Dirty water and air enter a robot's recovery tank from below. They need a passage up through the water, so that none runs back when the suction stops.

- Datum: the underside of the tank's floor, which is 6 mm HDPE. A foam ring of 38 mm bore seals against it from below, round the passage.
- Highest water level: 91 above the datum. Tank roof: 137 above.
- On top sits a push-on bend for 40 mm pipe. It stands 44.5 above the pipe's end and grips the outside over 20 mm.
- The hose fitting below has a 32 mm bore.
- Joint with the floor watertight for good.
- Detergent and grit; 400 a year.

The joint decides the material: only HDPE welds to an HDPE floor, and a weld needs no seal. So it is a length of 40 mm pipe, sawn square.

The length has almost no freedom. Its end must reach the water's highest level, 91 above the datum. The bend needs 44.5 under a roof at 137, which allows 92.5. I cut it at 91. The 1.5 mm left over is useful, since the bend would have to rise by 20 to come off, so the roof holds it on. For the same reason the bend can't go on last: it is held in place inside the tank, and the pipe is pushed up into it from below, before the weld.

The lower end is flush with the floor's underside. The weld is made there, from below, and the foam ring presses right on it. So the lower edge of the floor's hole is bevelled by 3 mm to take the bead, and the bead is scraped flush, which leaves the ring a plain face. A wall of 3 mm gives the weld some substance and leaves a 34 mm bore, wider than the hose fitting, so the riser isn't where grit will jam.

The part in FreeCAD (millimetres):

```python
"""Suction riser."""

import FreeCAD as App
import Part
from FreeCAD import Vector

HEAD_UNDER = [(-480, 878), (-300, 878, 25), (-262, 721, 25), (-47, 721, 20), (20, 794, 15), (300, 794)]  # y, z
AIR_PIPE = (40, 3)
FULL_Z = 885
HEAD_FLOOR = HEAD_UNDER[-1][1]


def pipe(diameter, wall, length):
    tube = Part.makeCylinder(diameter / 2, length)
    bore = Part.makeCylinder(diameter / 2 - wall, length + 2, Vector(0, 0, -1))
    return tube.cut(bore)


RISER_L = FULL_Z - HEAD_FLOOR

result = pipe(*AIR_PIPE, RISER_L)
Part.show(result)
```
